This pawl is the link that gives way when a 125 A breaker trips with its handle held at ON. Until then it passes the handle's push to the rocker that closes the contact.

The origin is the 2 mm steel pin on which it turns, in the latched position; heights are from the pole's middle plane.
- A rod of 1.2 mm wire pushes at (-4.0, -1.7). Its end comes from the cover's side, down to height 2.5 mm.
- The latch's ledge lies at height 2.8 to 4.6 mm. Its edge is at (-6.0, -5.2), and its face runs from there to (-7.4, -6.0). Hold 0.8 mm of it.
- The live contact fills the space up to height 1.5 mm, and must not touch the rod. A rib of the cover is at 4.8 mm.

At ON the rod pushes with an estimated 26 N, on a line 1.6 mm from the pin. Once freed, the pawl swings about 50° on the rocker. We build 6,000 a year, for cupboards at up to 40 °C.

The pawl lies between a live contact and a steel rod, so it is moulded in an insulator: glass-filled, flame-retardant PBT, stiff enough for a small ledge.

Its lever arms keep the latch lightly loaded. The rod's line passes 1.6 mm from the pin, while the ledge pushes back 8.2 mm from it. Of the rod's 26 N only 26 x 1.6 / 8.2 = 5 N reaches the latch. On 0.8 x 1.8 mm of ledge that is 3.5 MPa.

The arm round pin and rod is 3 mm thick, from height 1.6 to 4.6 mm, which fills the room between contact and rib with a little play. The beak that meets the ledge is 1.8 mm thick, in the latch's own layer.

The rod's hole is 1.3 mm wide and blind. Its 0.8 mm floor keeps the wire off the contact. The pin's hole is 2.2 mm, so the pawl drops freely when the latch turns.

The model, in FreeCAD:

```python
"""Main pawl, latched. X and Y start at the rocker's shaft, so the brief's origin, the pin, is at (3, 11.5); Z is the brief's height."""

import math
import FreeCAD as App
import Part
from FreeCAD import Vector

PLAY = 0.1
ROD_D = 1.2
ROD_END = 2.5
HUB_D = 5.2
LEVER_IN = 2.8
LEVER_OUT = 4.6
CONTACT_TOP = 1.5
PIN = (3, 11.5)
HEEL = (-3.7, 5.9)
TOE = (-2.3, 6.7)
PAWL_KNEE = (-2.5, 10)
EYE = (-1, 9.8)
EYE_R = 1.5
PIN_D = 2


def polar(radius, angle, centre=(0, 0)):
    return (centre[0] + radius * math.cos(math.radians(angle)), centre[1] + radius * math.sin(math.radians(angle)))


def heading(start, end):
    return math.degrees(math.atan2(end[1] - start[1], end[0] - start[0]))


def outline(*points):
    return Part.Face(Part.makePolygon([Vector(*p) for p in points + points[:1]]))


def arm(a, b, radii):
    """Two round ends and the tangents between them."""
    radius_a, radius_b = radii
    spread = math.degrees(math.acos((radius_a - radius_b) / math.dist(a, b)))
    tail = [Vector(*polar(radius_a, heading(a, b) + turn, a)) for turn in (spread, 180, -spread)]
    head = [Vector(*polar(radius_b, heading(a, b) + turn, b)) for turn in (-spread, 0, spread)]
    return Part.Face(Part.Wire([
        Part.Arc(*tail).toShape(),
        Part.makeLine(tail[2], head[0]),
        Part.Arc(*head).toShape(),
        Part.makeLine(head[2], tail[0]),
    ]))


def layer(face, z0, z1):
    """Extrudes a face from one height to another."""
    return face.translated(Vector(0, 0, z0)).extrude(Vector(0, 0, z1 - z0))


lever = layer(arm(PIN, EYE, (HUB_D / 2, EYE_R)), CONTACT_TOP + PLAY, LEVER_OUT)
lever = lever.fuse(layer(outline(HEEL, TOE, PIN, PAWL_KNEE), LEVER_IN, LEVER_OUT)).removeSplitter()
lever = lever.cut(Part.makeCylinder(PIN_D / 2 + PLAY, LEVER_OUT + 1, Vector(*PIN, 0)))
lever = lever.cut(Part.makeCylinder((ROD_D + PLAY) / 2, LEVER_OUT - ROD_END + PLAY, Vector(*EYE, ROD_END - PLAY)))

result = lever.removeSplitter()
Part.show(result)
```
